A robot's hand turns on this shaft, which hangs from a small servo's output disc with a 6 mm pilot recess and four M2 threads on a 10 mm circle. It runs in two 6802 bearings (15 × 24 × 5 mm), which lie 2.8 to 7.8 and 18 to 23 mm below the disc with a spacer between the inner rings; the servo's spline slides, so the shaft itself must take push and pull. Below, the hand's hub has a 17.7 mm recess, 1.5 mm deep, is held by a central M4 screw, and is driven by the heads of the four M2 screws. The servo gives up to 1.2 N m, a visitor may pull sideways with 20 N at 150 mm below the lower bearing, and 100 shafts are needed a year.

The pull bends the shaft with 20 × 0.15 = 3 N m at the lower bearing and loads that bearing with about 220 N. On a 15 mm journal, less its holes, this is some 10 MPa, so aluminium 6061 is ample and keeps the arm light.

It is turned from 20 mm bar. A 3 mm flange, 17.5 mm across, bears on the lower inner ring and takes a push. Near the top a groove for a standard circlip takes a pull. The pull seats the 1 mm clip on the groove's upper flank, 1.6 mm above the upper bearing, which leaves 0.6 mm for shim rings; they are picked to remove the end play, since 0.5 mm alone would leave 0.1 mm. The journal is g6, so the bearings slide on by hand.

A spigot, 1.5 mm high, centres the shaft in the servo's disc. Four 2.4 mm holes run right through, so the long M2 screws clamp it from below and their heads drive the hand.

The flange also centres the hub. The 3.3 mm bore is the tapping size for M4, threaded 8 mm deep at the lower end.

CAD program (FreeCAD, mm):

```python
"""Wrist shaft."""

import math
import FreeCAD as App
import Part
from FreeCAD import Vector

CLEAR = {2: 2.4}
JOURNAL_PLAY = 0.014
BEARINGS = {"6802": (15, 24, 5, 17.9)}  # bore, outside, width, inner ring
SMALL = {"pilot": 6, "pcd": 10, "thread": 2}
HORN_SPIGOT = 1.5
SHIM_T = 0.5
CLIPS = {"6802": (14.3, 1.1, 1)}  # DIN 471, for the shaft of each bearing: the groove's diameter and width, the clip's thickness
WRIST = {"bearing": "6802", "recess": 5.8, "length": 26, "horn": 3, "shaft": 26, "bore": 3.3, "servo": SMALL}
WRIST_THREAD_L = 8


def circle_of(pcd, count=4, start=45):
    return [(pcd / 2 * math.cos(a), pcd / 2 * math.sin(a)) for a in (math.radians(start + 360 * k / count) for k in range(count))]


def turned(profile):
    """A solid of revolution about z, from (radius, z) points."""
    points = [Vector(radius, 0, z) for radius, z in profile]
    face = Part.Face(Part.makePolygon(points + points[:1]))
    return face.revolve(Vector(0, 0, 0), Vector(0, 0, 1), 360)


def horn_spigot(servo, bore):
    """The profile, under z = 0, of the spigot that centres a piece in a servo's horn."""
    r = (servo["pilot"] - 0.04) / 2
    return [(bore / 2, -HORN_SPIGOT), (r - 0.3, -HORN_SPIGOT), (r, 0.3 - HORN_SPIGOT), (r, 0)]


def clip_seat(unit):
    """The flank of a twist shaft's groove that lies toward its bearings."""
    return unit["horn"] - unit["recess"] + SHIM_T


def twist_shaft(unit):
    """Hangs from the servo's horn at z = 0, and centres in it. The housing is screwed tight last, once its bearings have found this axis."""
    d, _, _, ring = BEARINGS[unit["bearing"]]
    groove_d, groove_w, _ = CLIPS[unit["bearing"]]
    servo, bore = unit["servo"], unit["bore"]
    r, rim, clip, shoulder, end, c = (d - JOURNAL_PLAY) / 2, ring / 2 - 0.2, clip_seat(unit), unit["horn"] - unit["length"], -unit["shaft"], 0.3
    shaft = turned([
        *[(radius, -z) for radius, z in horn_spigot(servo, bore)],
        (r - c, 0), (r, -c),
        (r, clip + groove_w), (groove_d / 2, clip + groove_w), (groove_d / 2, clip), (r, clip),
        (r, shoulder), (rim, shoulder),
        (rim, end + c), (rim - c, end), (bore / 2, end),
    ])
    holes = [Part.makeCylinder(CLEAR[servo["thread"]] / 2, unit["shaft"], Vector(x, y, end)) for x, y in circle_of(servo["pcd"])]
    return shaft.cut(holes)


shaft = twist_shaft(WRIST)
# M4 thread; the bore is its tapping drill
shaft = shaft.cut(Part.makeCylinder(4 / 2, WRIST_THREAD_L, Vector(0, 0, -WRIST["shaft"])))

result = shaft
Part.show(result)
```
